The furnace's head, up to 15 kg with 100 N of goods on top, stands on this plate, and cooling air for some 600 W must rise through it outside a Ø223.4 can by at least 3,000 mm² of openings too small for a 12 mm finger. From the lift's axis (y rearward) it rests on posts at x ±118 (M6) and a column at y 112 (M5 at x 0, ±70), and takes an insulating spigot of Ø165.6, six M3 screws from below at radius 91 from 0°, four pillars at x and y ±106 (M5 from below), and two Ø20 ducts on top with Ø18 wire passages at x ±53, y 114. A shell, 257 mm square inside with R12.5 corners, slides over it and is screwed to its rear edge by M4 at x ±20 and ±100; we build 400 a year.

Nearly everything in the head takes its place from this plate, so it is milled in one piece from 6061-T6 and anodised black, with threads and pillar seats masked.

It is 8 mm thick. If half the head's weight and all the goods bore on the front pillars, 175 N at 106 mm ahead of the posts would give 18,550 N mm. Beside the Ø166 opening, less the screw holes, that is about 25 MPa. The thickness also takes M4 threads in the rear edge.

For air I drill 61 holes of Ø10, 4,790 mm² in all. The inner row starts 1.3 mm outside the can, and the rest fill the corners. A finger doesn't pass.

The outline leaves the shell 0.6 mm at front and sides, but touches it at the rear, where the screws pull it tight. Recesses 3 mm deep centre the ducts. Column and pillar screws are countersunk; the can stands over the middle one of the column's.

CAD program (CadQuery, mm):

```python
"""Head floor. Its rear edge lies on the shell, which is screwed to it there."""

from math import cos, radians, sin
import cadquery as cq


def polar(radius, angles):
    return [(radius * cos(radians(a)), radius * sin(radians(a))) for a in angles]


def grid(xs, ys, centre=(0, 0)):
    return [(centre[0] + x, centre[1] + y) for x in xs for y in ys]


def row(pitch, count):
    return [pitch * (k - (count - 1) / 2) for k in range(count)]


PITCH = {3: 0.5, 4: 0.7, 5: 0.8, 6: 1.0}
CLEARANCE = {3: 3.4, 4: 4.5, 5: 5.5, 6: 6.6}
SUNK_HEAD = 2.24  # times the thread size
PLATE_THREAD = 8
HEAD_W = 260
HEAD_R = 14
HEAD_Z = 429
SHELL_T = 1.5
HEAD_INNER_W, HEAD_INNER_R = HEAD_W - 2 * SHELL_T, HEAD_R - SHELL_T
SHELL_PLAY = 0.6  # round what the bent shell slides over
SEAT_T = 3
SEAT_SCREWS = polar(91, range(0, 360, 60))
HEAD_FLOOR_T, HEAD_OPENING = 8, 166
HEAD_FLOOR_Z = HEAD_Z + SEAT_T
SHELL_SCREWS = grid((-100, -20, 20, 100), (HEAD_FLOOR_Z + HEAD_FLOOR_T / 2,))
AIR_HOLE_D = 10  # cooling air rises from these holes round the can, and leaves by slots high in the shell
AIR_HOLES = (polar(118, [*range(12, 43, 6), *range(138, 169, 6), *range(192, 349, 6)])
             + polar(132, [a + b for a in (225, 315) for b in row(6, 7)] + [27, 33, 39, 45, 135, 141, 147, 153]))
POSTS = grid(row(236, 2), (0,))
COLUMN_Y = 112
COLUMN_PORT_XS = row(70, 3)
COLUMN_SCREWS = grid(COLUMN_PORT_XS, (COLUMN_Y,))
CABLE_HOLE_D, CABLE_HOLES = 18, grid(row(106, 2), (114,))
DUCT_SEAT_D = 20.2
DUCT_SEAT = 3
PILLAR_R = 150
PILLARS = polar(PILLAR_R, range(45, 360, 90))


def blind_threads(body, places, size, depth):
    """Threads into the body from its workplane, each with its longer core hole."""
    return (
        body.pushPoints(places).hole(size, depth)
        .pushPoints(places).hole(size - PITCH[size], depth + 2 * PITCH[size])
    )


floor = (
    cq.Workplane("XY", origin=(0, SHELL_PLAY / 2, 0))
    .rect(HEAD_INNER_W - 2 * SHELL_PLAY, HEAD_INNER_W - SHELL_PLAY)
    .extrude(HEAD_FLOOR_T)
    .edges("|Z").fillet(HEAD_INNER_R)
)
floor = (
    floor.faces(">Z").workplane(origin=(0, 0, 0))
    .hole(HEAD_OPENING)
    .pushPoints(AIR_HOLES).hole(AIR_HOLE_D)
    .pushPoints(POSTS).hole(CLEARANCE[6])
    .pushPoints(COLUMN_SCREWS).cskHole(CLEARANCE[5], SUNK_HEAD * 5, 90)
    .pushPoints(CABLE_HOLES).cboreHole(CABLE_HOLE_D, DUCT_SEAT_D, DUCT_SEAT)
    .pushPoints(SEAT_SCREWS).hole(3)
)
floor = (
    floor.faces("<Z").workplane(origin=(0, 0, 0))
    .pushPoints(PILLARS).cskHole(CLEARANCE[5], SUNK_HEAD * 5, 90)
)
floor = blind_threads(
    floor.faces(">Y").workplane(origin=(0, 0, 0)),
    [(x, z - HEAD_FLOOR_Z) for x, z in SHELL_SCREWS], 4, PLATE_THREAD,
)

result = floor
```
